The operator's console of a folding machine stands on a post and can be swung 30 degrees to each side. This part is its housing, below the control panel.
- Panel: 150 × 215 mm, 3 mm thick, closing the top. Four screws go into 12 mm cubes that sit in the housing's upper corners.
- Five control devices hang from the panel and reach 48 mm below its upper face. Their wires, up to 100 mm long, need room to bend beneath them.
- Post: 40 mm square tube with 3 mm walls, cut at 34 degrees. Its axis meets the underside on the centre line, 18 mm behind the middle.
- A 9 mm cable comes up inside the post, through a rubber grommet for a 16 mm hole.
- A bow handle on the right-hand side, with two M6 threads 110 mm apart, swings the console.
- Dust must stay out.
- 150 a year.

Closed sides, room for wires and a firm seat on one post are what this housing needs. It is a tray of 3 mm DC01, a soft sheet that folds and welds easily: laser cut, four sides folded up, corners welded shut against dust.

Outside it measures 150 × 215 mm like the panel, and is 103 mm high. With the panel on, the devices end 106 − 48 − 3 = 55 mm above the floor, which is where the wires bend.

The sheet is as thick as the post's wall, so both sides of that weld take the same heat. The handle's screws also hold in the plain wall, through two 6.6 mm holes 48 mm above the underside.

The 16 mm cable hole lies on the post's axis, 18 mm behind the middle, so the cable passes straight from the tube into the box and never shows. The side walls stop short of each other by 0.5 mm at the corners, which leaves a gap for the weld. At each lower corner the relief for the bends leaves a larger opening, 6 × 6 mm in plan and 9 mm high, which a seam along that gap doesn't close and which would let dust in. So the welder fills all four as well, against a copper block held inside, and grinds them flush.

Laid bare on the walls' 3 mm edges, with screws up to 197 mm apart, the panel would let dust in too. So a bead of butyl sealant goes all round on those edges before the panel is screwed down. Butyl stays soft, so the panel comes off again for work on the wires. Silicone would seal as well, but its vapour can foul the switch contacts in a closed box.

CAD program (FreeCAD, mm):

```python
"""Console box."""

import FreeCAD as App
import Part
from FreeCAD import Vector

SIDES = (-1, 1)
CORNER_GAP = 0.5
CONSOLE_INLET_D = 16
CONSOLE_POST_Y = 18
CONSOLE_W, CONSOLE_L, CONSOLE_H, CONSOLE_T = 150, 215, 106, 3
HANDLE_SPAN = 110
HANDLE_Z = 48
X = Vector(1, 0, 0)
Z = Vector(0, 0, 1)

CLEAR = {4: 4.5, 5: 5.5, 6: 6.6, 8: 9, 10: 11, 12: 13.5, 16: 18}


def block(x0, x1, y0, y1, z0, z1):
    corner = Vector(min(x0, x1), min(y0, y1), min(z0, z1))
    return Part.makeBox(abs(x1 - x0), abs(y1 - y0), abs(z1 - z0), corner)


def drill(shape, places, along, d, depth):
    return shape.cut([Part.makeCylinder(d / 2, depth, p, along) for p in places])


def trough(width, length, bottom, top, radius):
    """A block whose two lower edges along y are rounded."""
    body = block(-width / 2, width / 2, -length / 2, length / 2, bottom, top)
    edges = [e for e in body.Edges
             if abs(e.CenterOfMass.z - bottom) < 1e-6 and abs(e.CenterOfMass.x) > 1e-6]
    return body.makeFillet(radius, edges)


def folded(width, length, height, t):
    """A sheet with two flanges folded up along y, bent to an inside radius of one thickness."""
    outside = trough(width, length, 0, height, 2 * t)
    inside = trough(width - 2 * t, length, t, height, t)
    return outside.cut(inside)


def tray(width, length, height, t):
    """A sheet on z = 0 with four flanges folded up; the corners are relieved and stand open for the weld."""
    w, l = width / 2, length / 2
    sheet = folded(width, length - 4 * t, height, t)
    parts = [folded(length, width - 4 * t, height, t).rotated(Vector(0, 0, 0), Z, 90)]
    for s in SIDES:
        parts.append(block(s * w, s * (w - t), -l, l, 3 * t, height))
        parts.append(block(t + CORNER_GAP - w, w - t - CORNER_GAP, s * l, s * (l - t), 3 * t, height))
    return sheet.multiFuse(parts).removeSplitter()


# Weld fills the gaps at the corners and the reliefs below them.
piece = tray(CONSOLE_W, CONSOLE_L, CONSOLE_H - CONSOLE_T, CONSOLE_T)
piece = drill(piece, [Vector(0, CONSOLE_POST_Y, 0)], Z, CONSOLE_INLET_D, CONSOLE_T)
piece = drill(piece, [Vector(CONSOLE_W / 2, s * HANDLE_SPAN / 2, HANDLE_Z) for s in SIDES], -X, CLEAR[6], CONSOLE_T)

result = piece
Part.show(result)
```
